Locking a fibre transceiver into its switch is this lever's task: its post, 2.6 mm wide, 2.65 long and about 0.65 high, drops into a hole in the cage floor and holds a 90 N pull. In mm, with y back from the nose and z up from its lowest point, the module's underside is at z 2.0 and the post's locking face at y 12.2. The lever rocks on a 1.0 pin at y 6.0, z 0.95, between cheeks 6.3 apart; posts with undersides at z 0.8, y 0 to 1.2, outside the cheeks' inner faces, stop its front from rising. A handle's crank presses its front from z 1.1 down to 0.3 at y 1.8, and a spring of 1.6 outer diameter pushes down at y 14, z 2.65 with 2.0 N. On its way back it passes between two fibre ports 1.56 apart, with room up to z 6.7; 200,000 a year.

Pulling must never open the latch. The 90 N acts at about z 1.675, above the pin, so it turns the hook further in, and broad front wings rest under the posts.

The shape is compact and has no undercuts, so it is a nickel-plated zinc die casting, drilled 1.1 mm for the pin. Between the ports the tail can be only 1.5 mm wide, so I make it 3.45 mm deep. The stress there is 90/(1.5 x 3.45) + 6 x 90 x 2.1/(1.5 x 3.45²) = 81 MPa. A 1.2 mm radius eases the knee, where I expect more. The hook's root has a 0.15 mm radius and needs a pull test.

Behind the ports the tail flares to the 2.6 mm hook, whose rear ramp lifts it over the cage's edge. The crank rocks the lever by about 11°, which brings the hook 0.57 mm above the underside. A small spigot centres the spring.

The part in CadQuery (millimetres):

```python
"""Latch lever."""

import cadquery as cq

LENGTH = 57.2
UNDER = 2.0                                                 # underside of what enters the cage
STOP_Y = LENGTH - 47.5
HOOK_Y = LENGTH - 45
HOOK_L, HOOK_W, HOOK_H = 2.65, 2.6, 0.65                    # latch post
FLOOR_Z = 2.65
EDGE_R = 0.15
RELIEF = 0.5
PLAY = 0.05
ROOT_R = 0.35
RAIL_Z = 0.8
WIRE = 0.8
AXLE_Z = 1.5
PIVOT_Y = 6.0
PIVOT_Z = 0.95
PIN_HOLE = 1.1
LEVER_W, LEVER_FRONT, LEVER_LIP, LEVER_LIP_Z = 6.15, -1.0, 0.65, 1.9
WING_W, WING_T, WING_Y, WING_END, WING_R = 10.7, 0.6, -0.2, 1.8, 0.7
BACK_Y, BACK_Z, HUB_L = 4.2, 1.35, 1                        # the lever's thick middle
KNEE_R, FLARE_Y, FLARE_ANGLE = 1.2, 10.8, 20
KNEE_END = STOP_Y - KNEE_R
TAIL_W, TAIL_Z, TAIL_LEAD = 1.5, UNDER + PLAY, 0.25         # the tail passes between two LC plugs and sinks by the pin's play
RIB_Z = 5.5
RIB_Y = 8.5
RIB_END = 13
SPRING_Y = 14


def about(middle, size):
    return middle - size / 2, middle + size / 2


def outline(points, rounds=None):
    """A polygon; rounds gives the radius at some of its corners, by their number."""
    sketch = cq.Sketch().polygon([*points, points[0]])
    for corner, radius in (rounds or {}).items():
        nearest = cq.selectors.NearestToPointSelector((*points[corner], 0))
        sketch = sketch.vertices(nearest).fillet(radius).reset()
    return sketch


def across(width, points, rounds=None):
    """A side profile of (y, z) points, extruded from the middle plane to x = width."""
    return cq.Workplane("YZ").placeSketch(outline(points, rounds)).extrude(width)


pad_z, lip_y, half = AXLE_Z - WIRE / 2, LEVER_FRONT + LEVER_LIP, LEVER_W / 2
tip, hook_z, land = HOOK_Y + HOOK_L, TAIL_Z - HOOK_H, HOOK_Y + 0.3

# right half: lip with its round corner, the pad that the crank presses, and the hub
hub = about(PIVOT_Y - EDGE_R, HUB_L)
profile = [(LEVER_FRONT, 0), (KNEE_END, 0), (KNEE_END, BACK_Z), (hub[1], 2 * PIVOT_Z), (hub[0], 2 * PIVOT_Z), (BACK_Y, pad_z),
           (lip_y, pad_z), (lip_y, LEVER_LIP_Z), (LEVER_FRONT, LEVER_LIP_Z)]
lever = across(half, profile, {0: WING_T, 6: ROOT_R, 8: EDGE_R})
corner = [(half - RELIEF, 0), (half, 0), (half, RELIEF), (half + 1, RELIEF), (half + 1, -1), (half - RELIEF, -1)]
lever = lever.cut(
    cq.Workplane("XZ", origin=(0, BACK_Y, 0))
    .placeSketch(outline(corner, {1: ROOT_R}))
    .extrude(BACK_Y - LEVER_FRONT)
)

# wings, which rest against the front posts
wings = (
    cq.Workplane("XY", origin=(0, (WING_Y + WING_END) / 2, RAIL_Z - WING_T))
    .box(WING_W, WING_END - WING_Y, WING_T, centered=(True, True, False))
    .edges("|Z").fillet(WING_R)
    .faces("<Z").edges().fillet(WING_T / 2)
)
lever = lever.union(wings)

# knee, deep tail and spring spigot; the tail flares behind the plugs
knee = [(hub[1], 0), (KNEE_END, 0), (KNEE_END, TAIL_Z), (tip, TAIL_Z), (tip + TAIL_LEAD, TAIL_Z + TAIL_LEAD), (tip + TAIL_LEAD, FLOOR_Z),
        (RIB_END, FLOOR_Z), (HOOK_Y, RIB_Z), (RIB_Y, RIB_Z), (hub[1], 2 * PIVOT_Z)]
lever = lever.union(across(TAIL_W / 2, knee, {2: KNEE_R, 6: EDGE_R}))
flare = [(-RELIEF, FLARE_Y), (RELIEF, FLARE_Y), (HOOK_W / 2, HOOK_Y - EDGE_R), (HOOK_W / 2, land), (RELIEF, tip - RELIEF), (-RELIEF, tip - RELIEF)]
lever = lever.union(
    cq.Workplane("XY", origin=(0, 0, TAIL_Z))
    .polyline(flare).close()
    .extrude(FLOOR_Z - TAIL_Z, taper=FLARE_ANGLE)
)
spigot = cq.Solid.makeCone(0.5, 0.4, 0.6, pnt=cq.Vector(0, SPRING_Y, FLOOR_Z))
lever = lever.union(cq.Workplane(obj=spigot))

# hook: triangular plan, square locking face with a round root, lead-in ramp that runs on up into the module
plan = [(0, HOOK_Y - EDGE_R), (HOOK_W / 2, HOOK_Y - EDGE_R), (HOOK_W / 2, land), (0.3, tip), (0, tip)]
lever = (
    lever
    .union(cq.Workplane("XY", origin=(0, 0, hook_z)).polyline(plan).close().extrude(HOOK_H))
    .cut(across(HOOK_W, [(FLARE_Y, hook_z), (HOOK_Y, hook_z), (HOOK_Y, TAIL_Z), (FLARE_Y, TAIL_Z)], {2: EDGE_R}))
    .cut(across(HOOK_W, [(HOOK_Y + HOOK_H, hook_z), (tip, hook_z), (tip, TAIL_Z)]))
)

# keep the right half and mirror it
right = cq.Workplane("XY").box(WING_W, LENGTH, LENGTH, centered=(False, True, True))
lever = lever.intersect(right).mirror("YZ", union=True)

pin_hole = cq.Workplane("YZ", origin=(-half, PIVOT_Y, PIVOT_Z)).circle(PIN_HOLE / 2).extrude(LEVER_W)
result = lever.cut(pin_hole)
```
